Where a limb cuff is closed in front, the strap and its buckle would press on the shin or thigh. Provide the padding between them and the skin.

Datum: the front edge of the cuff's shell, on its outer face. The strap is webbing, 100 mm wide and 2 mm thick. It runs 43 mm forward from there, turning through a right angle with a 36 mm radius, then crosses in front of the limb. The buckle's middle lies 73 mm across from the datum, with a bar 30 mm either side of it. Its hard frame measures 128 mm along the limb and 76 mm across. The padding moves with the strap when the cuff is opened.

Strap pull reaches about 340 N. It is worn against clothing or skin and wiped daily. One trainer has four cuffs, so 240 a year.

The padding has to follow a strap that bends, so it is a strip of 5 mm foam sheet, cut flat and sewn to the webbing. It is laid round a form to a 32.5 mm mean radius, which sets it against the inside of the strap's bend.

In the bend, 340 N of pull presses with 340 / (36 × 100) = 0.09 MPa. The strip is 134 mm wide and reaches 17 mm past the strap on each side, so no webbing edge is left bare along it.

It begins 2 mm ahead of the shell's edge, so it does not bunch up under the shell. It ends 39 mm past the buckle's middle, which covers both bars and the frame. That makes a blank about 133 mm long.

The buckle's frame sets both sizes. A strip only as wide as the strap would leave 14 mm of the frame bare at each end along the limb, where it can press on the shin. At the far side the frame reaches 76 / 2 = 38 mm past its middle, so a strip that ended there would be flush with it and have nothing to spare. The chosen width and end put foam 3 mm beyond the frame at each end along the limb, but only 39 - 38 = 1 mm at the far side. That is slim, so the strip must be cut and sewn with its far end never short of the frame. A straight-sided piece wastes little sheet and fits all four cuffs.

The part in FreeCAD (millimetres):

```python
"""Cuff tongue.

The origin is the middle of the strap's clamp, on the shell's outer face and 13 mm behind its front edge.
-x runs forward, -z across the limb and y along it.
"""

import FreeCAD as App
import Part
from FreeCAD import Vector

WEBBING_T = 2
CALF_CUFF = (73, 180, -59, 62)
CUFF_TONGUE_W, CUFF_TONGUE_END = 134, 39  # 3 mm beyond each end of the buckle's frame of 128 x 76, and 1 mm beyond its far side; the end is from the buckle's middle
CUFF_STRAP_R = 36
CUFF_PAD_T = 5
CLAMP_X = 13


def strip(path, radius, thickness):
    """The edge view of a bent strip, from its middle line."""
    start, corner, end = path  # with a square bend at the corner
    u = (start - corner).normalize()
    v = (end - corner).normalize()
    centre = corner + (u + v) * radius
    middle = (u + v).normalize()

    def side(offset):
        r = radius + offset
        a, b = start - v * offset, centre - v * r
        c, d = centre - u * r, end - u * offset
        bend = Part.Arc(b, centre - middle * r, c).toShape()
        return a, d, [Part.makeLine(a, b), bend, Part.makeLine(c, d)]

    outer_start, outer_end, outer = side(thickness / 2)
    inner_start, inner_end, inner = side(-thickness / 2)
    far_end = Part.makeLine(outer_end, inner_end)
    near_end = Part.makeLine(inner_start, outer_start)
    return Part.Face(Part.Wire(outer + [far_end] + inner[::-1] + [near_end]))


STRAP_FRONT, STRAP_MIDDLE = -CLAMP_X - CUFF_STRAP_R - 7, -CALF_CUFF[0]
TONGUE_FRONT = STRAP_FRONT + (WEBBING_T + CUFF_PAD_T) / 2
CUFF_TONGUE_PATH = [
    Vector(-CLAMP_X - 2, 0, -CUFF_PAD_T / 2),
    Vector(TONGUE_FRONT, 0, -CUFF_PAD_T / 2),
    Vector(TONGUE_FRONT, 0, STRAP_MIDDLE - CUFF_TONGUE_END),
], CUFF_STRAP_R - (WEBBING_T + CUFF_PAD_T) / 2


def make_cuff_tongue():
    profile = strip(*CUFF_TONGUE_PATH, CUFF_PAD_T)
    profile.translate(Vector(0, -CUFF_TONGUE_W / 2, 0))
    return profile.extrude(Vector(0, CUFF_TONGUE_W, 0))


result = make_cuff_tongue()
Part.show(result)
```
